- Plain bearing for the gears that drive a pool robot's wheels and brushes. One design must serve all four places in a robot: 80,000 a year.
- Datum: the seat face on the body's side; outward is positive, in mm.
- Seat: a hole of 21.0 at the face, narrowing inward by 0.6° a side, in a wall 4.9 thick. A keyway runs through the wall at the top of the hole, 3.4 wide and out to radius 11.9.
- At the brushes a second wall, from −22 to −24.8, has a hole on the same taper. A roller's end turns at −27.
- Gear: an acetal shank, 16.0 at +2.3, narrowing inward by 0.6° a side. Its 23 collar faces the bush at +2.3.
- Load: 58 N radial at about +11; 143 rpm.
- Runs in gritty pool water without grease.

Water is the only lubricant, so I use acetal, which slides wet and hardly swells. Acetal on acetal is not the best pair, but the duty is light: 58 N over 16 × 26.5 mm is 0.14 MPa on average, at 0.12 m/s. The outer end sees more, because the gear overhangs.

- The length answers that overhang. The sleeve runs 24.5 mm inward, which also reaches into the second wall at the brushes and stays clear of the roller.
- The bore is 16.45 mm at the flange and follows the shank's taper, so the 0.45 mm play is the same along its length. It also lets the core draw.
- A 27 mm flange, 2 mm thick, sets the depth and faces the gear's collar with 0.3 mm of play.
- A 3.1 mm key stops the bush turning.
- The sleeve is 21.06 mm at the seat, a light push fit, with a chamfer at its tip.

CAD program (CadQuery, mm):

```python
"""Gear bush. Keyed in the side wall"""

import math
import cadquery as cq

THIN = 2
DRAFT = 0.6
SHANK_D = 16
SLEEVE_D, SLEEVE_IN, SLEEVE_SEAT = 21, 139, 163.5


def slope(length, angle=DRAFT):
    return abs(length) * math.tan(math.radians(angle))


def post(d, start, end):
    """A round boss or core pin, d across at start and narrowing toward end."""
    return (
        cq.Workplane("XZ")
        .polyline([(0, start), (d / 2, start), (d / 2 - slope(end - start), end), (0, end)])
        .close()
        .revolve(360, (0, 0), (0, 1))
    )


end = SLEEVE_IN - SLEEVE_SEAT

flange = cq.Workplane("XY").circle(SLEEVE_D / 2 + 3).extrude(THIN)
sleeve = post(SLEEVE_D + 0.06, 0, end).faces("<Z").edges().chamfer(0.6)

key_in, key_out = 9, SLEEVE_D / 2 + 1.2
key_w, key_h = 2 * 1.55, key_out - key_in
key = (
    cq.Workplane("XY", origin=(0, (key_in + key_out) / 2, 0))
    .rect(key_w, key_h)
    .workplane(offset=-5)
    .rect(key_w - 2 * slope(5), key_h - 2 * slope(5))
    .loft(ruled=True)
)

lead = (
    cq.Workplane("XZ")
    .polyline([(0, THIN), (SHANK_D / 2 + 0.7, THIN), (SHANK_D / 2, THIN - 0.7), (0, THIN - 0.7)])
    .close()
    .revolve(360, (0, 0), (0, 1))
)

result = (
    flange.union(sleeve)
    .union(key)
    .cut(post(SHANK_D + 0.45, THIN, end))
    .cut(lead)
)
```
